When a cart backs into its charging dock, the dock pushes on a contact block in the plastic rear panel. This bracket stands behind the panel and takes that push into the steel deck. Distances are rearwards from the cart's centre (x), from the centreline (y) and up from the floor (z).

- Push: up to 450 N forwards, at z 185, which is what the drive wheels give at rated torque.
- Panel: back face at x 365.5, upright, 2.5 mm thick.
- Contact block: two M4 threads at y ±28, z 185, screwed from behind; a 7 mm lead leaves at its centre.
- Deck: top at z 123, rear edge at x 395. Its 9 mm holes are at x 382, y -26, 0 and 26, and M5 screws with captive 15 mm washers, which span these holes, come up from below.
- The panel's position varies by up to 2 mm.
- Dry, indoors. 200 a year.

The push has to turn a corner, from an upright face into a flat deck, so this is a single bend in 6 mm S235, laser-cut and zinc-plated.

It is 76 mm wide. At the bend the push gives at most 450 N × 59 mm = 27 N·m, taken to the middle of the foot's thickness, and 76 × 6²/6 = 456 mm³ resists it: 58 MPa, against a yield of 235 MPa.

The foot points rearwards, under the contact block, and ends at x 393, just inside the deck's edge. Its three holes are tapped M5, so the screws need no nuts in a place that nobody can reach from above. The deck's large holes let the bracket follow the panel before it is tightened.

The upright rises to z 207 and backs the panel's middle. It has a 16.2 mm hole for the lead and 5.5 mm holes for the two M4 screws.

The part in OpenSCAD (millimetres):

```openscad
// Charge bracket. It leads the dock's push from the charge block into the rear deck, and holds the middle of the rear panel.

$fn = 96;
eps = 0.01;

RIB_T = 2.5;
BUTTON_HOLE = 16.2;
REAR_POCKET_Z = [147, 223];
CHARGE_FLOOR = 368;
CASTOR_DECK_Z = 113;
CASTOR_DECK_T = 10;
SHELF_Z = CASTOR_DECK_Z + CASTOR_DECK_T;
CHARGE_BRACKET_T = 6;
CHARGE_BRACKET_W = 76;
CHARGE_BRACKET_TOE = 393;
CHARGE_BRACKET_TOP = 207;
CHARGE_FOOT_SCREWS = [for (y = [-26, 0, 26]) [382, y]];
CLEAR_5 = 5.5;
FOOT_HOLE = 5;

PANEL_MID = (REAR_POCKET_Z[0] + REAR_POCKET_Z[1]) / 2;
CHARGE_SCREW = 28;

t = CHARGE_BRACKET_T;
face = CHARGE_FLOOR - RIB_T;

function arc(centre, r, from, to, n = $fn / 4) =
    [for (i = [0:n]) let (a = from + (to - from) * i / n) centre + r * [cos(a), sin(a)]];

// The section of the sheet, bent at a radius of one thickness.
module strip() {
    bend = [face + t, SHELF_Z + 2 * t];
    polygon(concat(
        [[face, CHARGE_BRACKET_TOP], [face - t, CHARGE_BRACKET_TOP]],
        arc(bend, 2 * t, 180, 270),
        [[CHARGE_BRACKET_TOE, SHELF_Z], [CHARGE_BRACKET_TOE, SHELF_Z + t]],
        arc(bend, t, 270, 180)
    ));
}

// A hole through the upright, at y on the middle of the panel.
module upright_hole(y, d) {
    translate([face - t - eps, y, PANEL_MID])
        rotate([0, 90, 0])
            cylinder(d = d, h = t + 2 * eps);
}

difference() {
    rotate([90, 0, 0])
        linear_extrude(CHARGE_BRACKET_W, center = true)
            strip();

    upright_hole(0, BUTTON_HOLE);
    for (y = [-CHARGE_SCREW, CHARGE_SCREW])
        upright_hole(y, CLEAR_5);

    for (p = CHARGE_FOOT_SCREWS)
        translate([p[0], p[1], SHELF_Z - eps])
            cylinder(d = FOOT_HOLE, h = t + 2 * eps);
}
```
